- Joins a robot's round neck to the square rear end of its forearm.
- Datum: the common axis of neck and forearm, with the forearm's rear face as zero.
- Neck: 80 mm outside, with eight M6 threads, 12 mm deep, on a 66 mm circle, the first at 22.5° from vertical. Its 51.97 mm spigot passes through this part and 4 mm into the forearm, and centres all three.
- Forearm: its end is 146 mm wide and, with casting draft, 146 to 150 mm high. Eight 6.6 mm holes at 66 mm to either side, and at 20 and 56 mm above and below the axis. Their M6 screws come from the forearm's side, through 15 mm of metal.
- A 5 mm pin, 50 mm above the axis, sets the angle. It stands 8 mm into each part.
- Nothing else may stand proud of the forearm's face.
- Loads: 145 N m bending, 127 N m peak twist.
- Coolant splash; 300 a year.

Two different screw patterns have to meet in one flat piece, so it is a plate milled from a 6061-T6 block in two set-ups, then painted.

It is 146 mm square, to suit the forearm's end, and 14 mm thick. The neck's screws go in from the forearm's side. Their 7 mm counterbores sink the 6 mm heads by 1 mm and leave 7 mm of metal under them. The eight M6 threads for the forearm run right through the plate, and a 25 mm screw engages 10 mm of them.

The 52 H7 bore goes straight through for the neck's spigot. A reamed 5 mm hole, 9 mm deep, takes the pin. That pin sets only the forearm's angle on this plate. Screws alone would not set the neck's: with 0.3 mm of play round each, 33 mm from the axis, it could sit 0.5° out either way. So a second reamed 5 mm hole, 6 mm deep in the neck face and 33 mm above the axis, takes a 10 mm long pin, which stands 4 mm into a radial slot in the neck's end. The neck's designer is asked for that slot, midway between two screws: 5.03 mm wide, 6 mm long and 4.5 mm deep. Its 0.03 mm of play leaves the neck 0.03° either way.

Eight neck screws at 9 kN each, with friction of 0.15, hold 8 × 9 kN × 0.15 × 33 mm = 356 N m of twist against 127.

The part in build123d (millimetres):

```python
"""End plate. The forearm's rear face is z = 0, the neck lies toward +z, and +x is up."""

import math
from types import SimpleNamespace as Sizes
from build123d import *

def up(z, x=0, y=0):
    return Plane((x, y, z), (1, 0, 0), (0, 0, 1))


def down(z, x=0, y=0):
    return Plane((x, y, z), (1, 0, 0), (0, 0, -1))


def polar(r, angle):
    return r * math.cos(math.radians(angle)), r * math.sin(math.radians(angle))


def ring_of(d, count, start=0):
    return [polar(d / 2, start + 360 * k / count) for k in range(count)]


def grid(xs, ys):
    return [(x, y) for x in xs for y in ys]


def box(x0, x1, y0, y1, r):
    """An outline is a list of corners (x, y, radius), counter-clockwise."""
    return [(x0, y0, r), (x1, y0, r), (x1, y1, r), (x0, y1, r)]


def oblong(length, width, r):
    return box(-length / 2, length / 2, -width / 2, width / 2, r)


def around(items):
    return zip(items[-1:] + items, items, items[1:] + items[:1])


PITCH = {3: 0.5, 4: 0.7, 5: 0.8, 6: 1, 8: 1.25, 10: 1.5, 12: 1.75}
CLEARANCE = {3: 3.4, 4: 4.5, 5: 5.5, 6: 6.6, 8: 9, 10: 11, 12: 13.5, 16: 18}  # ISO 273, medium, but for M16, which has 0.5 more
COUNTERBORE = {4: 8, 5: 9.5, 6: 11, 8: 14, 10: 17.5}
LEAD_IN = 0.5  # chamfer on bores, spigots and shaft ends
RING_LEAD = 1
NECK_SPIGOT = 52
NECK_END_SCREWS = ring_of(66, 8, 22.5)
NECK_END_DOWEL = (5, 33)  # sets the neck's angle, from a slot in its end
END_PLATE = oblong(146, 146, 12)
END_THICK = 14
END_SCREWS = grid((-56, -20, 20, 56), (-66, 66))
END_DOWEL = (5, 50)
FEATURES = []  # what the piece is built from, in order: a list for programming the milling


def note(kind, on, **sizes):
    FEATURES.append(Sizes(kind=kind, on=on, **sizes))


def arcs(corners):
    """Where each corner's arc begins, its middle, and where it ends."""
    out = []
    for a, b, c in around(corners):
        p = Vector(b[:2])
        u, v = (Vector(a[:2]) - p).normalized(), (Vector(c[:2]) - p).normalized()
        half = math.radians(u.get_angle(v)) / 2
        leg = b[2] / math.tan(half)
        out.append((p + u * leg, p + (u + v).normalized() * (b[2] / math.sin(half) - b[2]), p + v * leg))
    return out


def sketch(corners, on=Plane.XY):
    edges = []
    for _, (a, m, b), (c, _, _) in around(arcs(corners)):
        if (b - a).length > 1e-6:
            edges.append(Edge.make_three_point_arc(a, m, b))
        if (c - b).length > 1e-6:
            edges.append(Edge.make_line(b, c))
    return Face(Wire(edges)).moved(on.location)


def slab(corners, on, high, mode=Mode.ADD):
    extrude(sketch(corners, on), abs(high), dir=on.z_dir * math.copysign(1, high), mode=mode)


def spun(profile):
    """A solid of revolution about z from points (diameter, z)."""
    return Solid.revolve(Face(Wire.make_polygon([(d / 2, 0, z) for d, z in profile])), 360, Axis.Z)


def revolved(profile, on=Plane.XY, mode=Mode.ADD, at=((0, 0),)):
    shape = spun(profile)
    add([shape.moved(on.location * Pos(x, y)) for x, y in at], mode=mode)


def plate(corners, thick):
    slab(corners, Plane.XY, thick)
    note("plate", up(thick), corners=corners, depth=thick)


def bored(on, d, depth, fit=True, ring=False):
    """A round seat, H7 and with a lead-in if something fits in it; the lead-in is long if an O-ring has to pass it."""
    wide, angle = (RING_LEAD, 30) if ring else (LEAD_IN, 45)
    mouth = [(d, -wide / math.tan(math.radians(angle))), (d + 2 * wide, 0)] if fit else [(d, 0)]
    revolved([(0, -depth), (d, -depth), *mouth, (0, 0)], on, Mode.SUBTRACT)
    note("bore", on, at=((0, 0),), d=d, depth=depth, fit=fit and (wide, angle))


def point(d, depth):
    """The end of a hole: a drill's point of 140 degrees."""
    return [(0, -depth - d / 2 * math.tan(math.radians(20))), (d, -depth)]


def drilled(on, at, d, depth, counterbore=None):
    mouth = [(d, -counterbore[1]), (counterbore[0], -counterbore[1]), (counterbore[0], 0)] if counterbore else [(d, 0)]
    revolved([*point(d, depth), *mouth, (0, 0)], on, Mode.SUBTRACT, at)
    note("drill", on, at=at, d=d, depth=depth, counterbore=counterbore)


def cleared(on, at, screw, depth, sunk=0):
    """Clearance holes right through, counterbored if the heads are sunk."""
    drilled(on, at, CLEARANCE[screw], depth + 0.5, (COUNTERBORE[screw], sunk) if sunk else None)


def tapped(on, at, screw, depth, pitch=None, beyond=None):
    pitch = pitch or PITCH[screw]
    core, drill = round(screw - pitch + 1e-6, 1), depth + (beyond or 3 * pitch)
    revolved([*point(core, drill), (core, -depth), (screw, -depth), (screw, 0), (0, 0)], on, Mode.SUBTRACT, at)
    note("tap", on, at=at, d=screw, pitch=pitch, depth=depth, core=core, drill=drill)


def tapped_through(on, at, screw, thick):
    tapped(on, at, screw, thick + 2.2 * PITCH[screw], beyond=1.7 * PITCH[screw])


def reamed(on, at, d, depth):
    revolved([*point(d - 0.2, depth + 1), (d - 0.2, -depth), (d, -depth), (d, 0), (0, 0)], on, Mode.SUBTRACT, at)
    note("ream", on, at=at, d=d, depth=depth, core=d - 0.2, drill=depth + 1)


with BuildPart() as end:
    plate(END_PLATE, END_THICK)
    bored(up(END_THICK), NECK_SPIGOT, END_THICK)
    tapped_through(down(0), END_SCREWS, 6, END_THICK)
    cleared(down(0), NECK_END_SCREWS, 6, END_THICK, sunk=7)
    reamed(down(0), [(END_DOWEL[1], 0)], END_DOWEL[0], 9)
    reamed(up(END_THICK), [(NECK_END_DOWEL[1], 0)], NECK_END_DOWEL[0], 6)

result = end.part
```
